The rotor housing of a camera gimbal's tilt motor turns the camera cage and shields the motor. All positions run back from the output face. It sits on a 10.04 mm shaft seat and carries a magnet ring, 46 mm outside and 9 mm long, from 5.5 to 14.5 mm. The stator's windings begin at 5.2 mm, the fixed boss inside them at 4.6 mm, and the fixed 50 mm flange behind at 15.5 mm. The front bearing's inner ring begins at 5.4 mm, and a spacer fills whatever distance is left to it. The cage bolts to the output face with four M3 screws at x ±18, y ±9, which reach 4 mm in. Motor torque peaks at 0.35 N·m, and the cage adds about 30 N. Thirty a year, outdoors.

Everything happens within 15 mm, so the front wall is the main choice. It may not reach 4.6 mm, where the fixed boss begins. At 4 mm it clears the boss by 0.6 mm and the windings by 1.2 mm, and gives the M3 screws eight turns of thread. So short a thread is a reason for 7075 over a softer alloy.

The bell is turned with its shaft bore, magnet seat and rim in one chucking, so the magnets run true round the stator. The bore is 10 mm, a press fit on the shaft.

Inside, a 44 mm room ends in a step at 5.5 mm, which stops the magnet ring; behind it the seat is 46.05 mm, with room for adhesive. The outside is 50 mm, flush with the fixed flange, and leaves 2 mm of wall round the magnets. The rim stops at 15 mm, and the 0.5 mm gap to the flange keeps out most spray.

The part in OpenSCAD (millimetres):

```openscad
// Tilt bell.

$fn = 192;

LEAD_IN = 0.4;
BORE_LEAD_IN = 0.3;
JOINT_D = 50;
BELL_L = 15;
BELL_WALL = 4;
BELL_ROOM = 44;
MAGNET_D = 46;
MAGNET_Z = 5.5;
MAGNET_ROOM = 0.05;
OUTPUT_HOLES = [36, 18];
OUTPUT_HOLE_D = 3;
SHAFT_D = 10;
eps = 0.01;

function corners(length, width) =
    [for (c = [[1, 1], [-1, 1], [-1, -1], [1, -1]]) [c.x * length / 2, c.y * width / 2]];

// Holes down from each place, with the top at z.
module holes(places, z, d, depth) {
    for (p = places)
        translate([p.x, p.y, z - depth - eps])
            cylinder(d = d, h = depth + 2 * eps);
}

// The sketch that the bell is revolved from, with every outer edge chamfered.
module half_section() {
    joint_r = JOINT_D / 2;
    shaft_r = SHAFT_D / 2;
    room_r = BELL_ROOM / 2;
    magnet_r = (MAGNET_D + MAGNET_ROOM) / 2;
    a = LEAD_IN;
    b = BORE_LEAD_IN;

    polygon([
        // outside
        [joint_r - a, 0],
        [joint_r, a],
        [joint_r, BELL_L - a],
        [joint_r - a, BELL_L],
        // magnet seat
        [magnet_r + b, BELL_L],
        [magnet_r, BELL_L - b],
        [magnet_r, MAGNET_Z],
        // room
        [room_r + b, MAGNET_Z],
        [room_r, MAGNET_Z - b],
        [room_r, BELL_WALL],
        // shaft bore
        [shaft_r + b, BELL_WALL],
        [shaft_r, BELL_WALL - b],
        [shaft_r, b],
        [shaft_r + b, 0]
    ]);
}

module bell() {
    difference() {
        rotate_extrude() half_section();
        holes(corners(OUTPUT_HOLES[0], OUTPUT_HOLES[1]), BELL_WALL, OUTPUT_HOLE_D, BELL_WALL);
    }
}

bell();
```
